- Links the hand crank's pinion to the camshaft gear of a tying machine. It also turns whenever the motor runs.
- Both neighbours are steel spur gears, module 1, 20 degrees, 8 mm wide. The camshaft gear has 100 teeth and its centre is 79 mm away; the pinion has 20 teeth, 39 mm away.
- Datum: face of the plate that carries the stud. Both gears run from 1 to 9 mm off it.
- The gear turns on a ball bearing 608, 22 mm outside and 7 mm wide, which lies from 2 to 9 mm off the plate.
- A screw column of the cover stands about 10 mm off the plate.
- Peak load: 2 N m at the camshaft, over 50 mm, is 40 N at the teeth.
- Camshaft speed 600 rpm. Lint; oiled daily.
- 300 a year.

The centre distances settle the teeth: 2 x 79 - 100 = 58, and 2 x 39 - 20 gives the same. At 600 rpm of the camshaft this gear makes 600 x 100 / 58 = 1,034 rpm for hours, so it gets a ball bearing and not a plain bore.

Phosphor bronze runs well against two steel gears with only a daily drop of oil. Its strength is ample: 40 / (8 x 1 x 0.42) = 12 MPa at the tooth root. The teeth are hobbed, 8 mm wide like their neighbours, and thinned by 0.1 mm for backlash.

The bearing's seat is 7 mm deep and 0.015 mm smaller than its ring. Bronze expands more than steel, but it takes a rise of about 100 K to use up that grip. A 1 mm lip with a 19 mm opening stops the outer ring and stays clear of the inner one.

CAD program (build123d, mm):

```python
"""Crank idler. z = 0 is the gear's face toward the plate, 1 mm off it; z points away from the plate."""

from functools import cache
from math import acos, atan, cos, degrees, pi, radians, sin, tan
from build123d import *

CRANK_IDLER_TEETH = 58
GEAR_W = 8
BACKLASH = 0.1
IDLER_BEARING, IDLER_SHOULDER = (8, 12.5, 22, 7), 1  # bearing 608: bore, inner ring, outside, width
IDLER_PRESS = 0.015  # N7 in bronze, which keeps its grip to 130 C
X, Y, Z = (1, 0, 0), (0, 1, 0), (0, 0, 1)


def polar(r, angle, about=(0, 0)):
    return about[0] + r * cos(radians(angle)), about[1] + r * sin(radians(angle))


def gear_outline(teeth, helix=0, backlash=BACKLASH):
    """Involute teeth of module 1 and 20 degrees, with a tooth on the first axis."""
    pitch = teeth / 2 / cos(radians(helix))
    pressure = atan(tan(radians(20)) / cos(radians(helix)))
    base, root, tip = pitch * cos(pressure), pitch - 1.25, pitch + 1
    start = max(base, root)

    def half(r):
        roll = acos(min(base / r, 1))
        return degrees(pi / 2 / teeth - backlash / 2 / pitch + tan(pressure) - pressure - tan(roll) + roll)

    radii = [start + (tip - start) * share for share in (0, 0.15, 0.4, 0.7, 1)]
    edges = []
    for k in range(teeth):
        mid, step = 360 * k / teeth, 360 / teeth
        for side in (-1, 1):
            edges.append(Edge.make_spline([Vector(*polar(r, mid + side * half(r))) for r in radii]))
            if start > root:
                edges.append(Edge.make_line(polar(root, mid + side * half(start)), polar(start, mid + side * half(start))))
        edges.append(Edge.make_three_point_arc(polar(tip, mid - half(tip)), polar(tip, mid), polar(tip, mid + half(tip))))
        edges.append(Edge.make_three_point_arc(polar(root, mid + half(start)), polar(root, mid + step / 2), polar(root, mid + step - half(start))))
    return Face(Wire(edges))


def pad(profile, axis, start, end, mode=Mode.ADD):
    """Extrudes a sketch along an axis; its figures are (y, z) along X, (x, z) along Y and (x, y) along Z."""
    plane = {X: Plane.YZ.offset(start), Y: Plane.XZ.offset(-start), Z: Plane.XY.offset(start)}[axis]
    extrude(plane * profile, amount=end - start, dir=axis, mode=mode)


def bosses(d, places, axis, start, end, mode=Mode.ADD):
    with BuildSketch() as sketch:
        with Locations(*[tuple(place[:2]) for place in places]):
            Circle(d / 2)
    pad(sketch.sketch, axis, start, end, mode)


def holes(d, places, axis=X, start=-300, end=300):
    bosses(d, places, axis, start, end, Mode.SUBTRACT)


O = [(0, 0)]


def idler(teeth):
    """Runs on a sealed ball bearing."""
    outside = IDLER_BEARING[2]
    with BuildPart() as gear:
        pad(gear_outline(teeth), Z, 0, GEAR_W)
        holes(outside - 3, O, Z)
        holes(outside - IDLER_PRESS, O, Z, IDLER_SHOULDER, GEAR_W)
    return gear.part


@cache
def make_crank_idler():
    return idler(CRANK_IDLER_TEETH)


result = make_crank_idler()
```
